Job: the shaft on which an animatronic wrist rolls, with all the hand's cables passing through its middle.

Heights are from the bulkhead's top face. Two bearings, 20 × 32 × 7, lie flush below it. A retainer with a 29 mm hole covers them, and its screw heads reach 3.4 high at 18.8 mm from the axis. The driving pinion has 12 teeth of module 1, shifted +0.3, at a centre distance of 25.5 mm and from 3.2 to 10.5 high. The ratio is 3.25.

The wrist fork sits at 16, with a 19 mm bore, four M3 screws at radius 12.5 and a 3 mm dowel between two of them. A cable liner, 15.8 mm outside, hangs by its head from the shaft's upper end, 2 mm above the fork's seat.

Roll torque is 10 N m at stall and 7 N m in use. Hand and load bend the shaft with about 1 N m.

A ratio of 3.25 on 12 teeth means 39. Wheel and shaft are one hollow piece, so no joint between them has to carry the 10 N m. It is turned from 7075-T6 and then hobbed.

The bore is 16 mm for the liner. That leaves a 2 mm wall in the bearings and 1.5 mm under the circlip groove that holds them from below. A 23.4 mm shoulder rests on the upper bearing's inner ring and passes through the retainer.

The wheel starts at 4 mm, 0.6 mm over the screw heads, and is 6.5 mm wide. At 7 N m the teeth carry 7 / 0.0195 = 360 N, or about 145 MPa at the root.

Above the wheel, the neck is 32 mm across. That is under the teeth's root diameter of 35.9 mm, so the hob runs out freely, and it still leaves metal for the M3 threads. A 2 mm spigot centres the fork and the dowel sets its angle.

CAD program (build123d, mm):

```python
"""Spindle. z = 0 is the forearm's mounting face; the bulkhead's top face, from which the brief counts, is at z = 247."""

from functools import cache
from math import acos, cos, degrees, pi, radians, sin, tan
from build123d import *

ROLL = 14
WRIST_Z = 286
DOWEL_D, DOWEL_L = 3, 8  # the fork's dowel; half its length sits in the neck
FORK_BASE_Z = (-23, -15)
MODULE = 1
WHEEL_TEETH = 39
SHIFT = 0.3
BACKLASH = 0.1
PINION_TURN = 34
WHEEL_Z = (251, 257.5)
SPINDLE_D, SPINDLE_BORE, SPINDLE_SHOULDER, SPINDLE_LOW, NECK_R, NECK_BOLTS, SPIGOT_D = 20.01, 16, 23.4, 230, 16, 12.5, 19
ROLL_BEARING = (20, 32, 7)
BULKHEAD_Z = (231.5, 239, 247)
LEAD_IN = 0.3
PIN_LEAD_IN = 0.2
UP = (Align.CENTER, Align.CENTER, Align.MIN)


def around(radius, angle):
    return radius * cos(radians(angle)), radius * sin(radians(angle))


def pin_hole(d, depth=None):
    """A reamed hole with a lead-in for its pin."""
    CounterSinkHole(d / 2, d / 2 + PIN_LEAD_IN, depth, counter_sink_angle=90)


def involute_gear(teeth, shift):
    """A spur gear's face, with a tooth on +x."""
    pitch_r = MODULE * teeth / 2
    base_r, root_r, tip_r = pitch_r * cos(radians(20)), pitch_r + MODULE * (shift - 1.25), pitch_r + MODULE * (shift + 1)
    involute = lambda r: tan(acos(base_r / r)) - acos(base_r / r)
    half = lambda r: degrees((MODULE * (pi / 2 + 2 * shift * tan(radians(20))) - BACKLASH) / (2 * pitch_r) + involute(pitch_r) - involute(max(r, base_r)))
    start_r = max(root_r, base_r)
    radii = [start_r + (tip_r - start_r) * k / 4 for k in range(5)]
    with BuildSketch() as face:
        with BuildLine():
            for k in range(teeth):
                middle, step = 360 * k / teeth, 360 / teeth
                for way in (-1, 1):
                    Spline([around(r, middle + way * half(r)) for r in radii])
                    if root_r < base_r:
                        Line(around(root_r, middle + way * half(root_r)), around(base_r, middle + way * half(root_r)))
                ThreePointArc(around(tip_r, middle - half(tip_r)), around(tip_r, middle), around(tip_r, middle + half(tip_r)))
                ThreePointArc(around(root_r, middle + half(root_r)), around(root_r, middle + step / 2), around(root_r, middle + step - half(root_r)))
        make_face()
    return face.sketch


WHEEL_PHASE = (-90 - PINION_TURN + ROLL) % (360 / WHEEL_TEETH)  # a tooth points at the pinion, which stands at -90 - PINION_TURN, once the shaft is turned by -ROLL to its place in the product
NECK_SCREWS, NECK_DOWEL = [around(NECK_BOLTS, a) for a in (0, 90, 180, 270)], around(NECK_BOLTS, 45)
SPINDLE_TOP = WRIST_Z + FORK_BASE_Z[0]
SPINDLE_CLIP_Z = BULKHEAD_Z[2] - 2 * ROLL_BEARING[2] - 1.3


@cache
def make_spindle():
    # The wrist's hollow shaft, with its gear wheel
    with BuildPart() as spindle:
        extrude(Pos(0, 0, WHEEL_Z[0]) * Rot(0, 0, WHEEL_PHASE) * involute_gear(WHEEL_TEETH, -SHIFT), WHEEL_Z[1] - WHEEL_Z[0])
        for radius, z0, z1 in ((SPINDLE_D / 2, SPINDLE_LOW, BULKHEAD_Z[2]), (SPINDLE_SHOULDER / 2, BULKHEAD_Z[2], WHEEL_Z[0]), (NECK_R, WHEEL_Z[1], SPINDLE_TOP), ((SPIGOT_D - 0.04) / 2, SPINDLE_TOP, SPINDLE_TOP + 2)):
            with Locations((0, 0, z0)):
                Cylinder(radius, z1 - z0, align=UP)
        rims = spindle.edges().filter_by(GeomType.CIRCLE).sort_by(Axis.Z)
        chamfer([rims[0], rims[-1]], LEAD_IN)
        with BuildSketch(Plane.XY.offset(SPINDLE_CLIP_Z)):  # circlip DIN 471 20 x 1.2
            Circle(SPINDLE_D)
            Circle(19 / 2, mode=Mode.SUBTRACT)
        extrude(amount=1.3, mode=Mode.SUBTRACT)
        with Locations((0, 0, SPINDLE_TOP)):
            Hole(SPINDLE_BORE / 2)
        with Locations(*[(x, y, SPINDLE_TOP) for x, y in NECK_SCREWS]):
            Hole(3 / 2, 6)  # M3
        with Locations((*NECK_DOWEL, SPINDLE_TOP)):
            pin_hole(DOWEL_D, DOWEL_L / 2)
    return spindle.part


result = make_spindle()
```
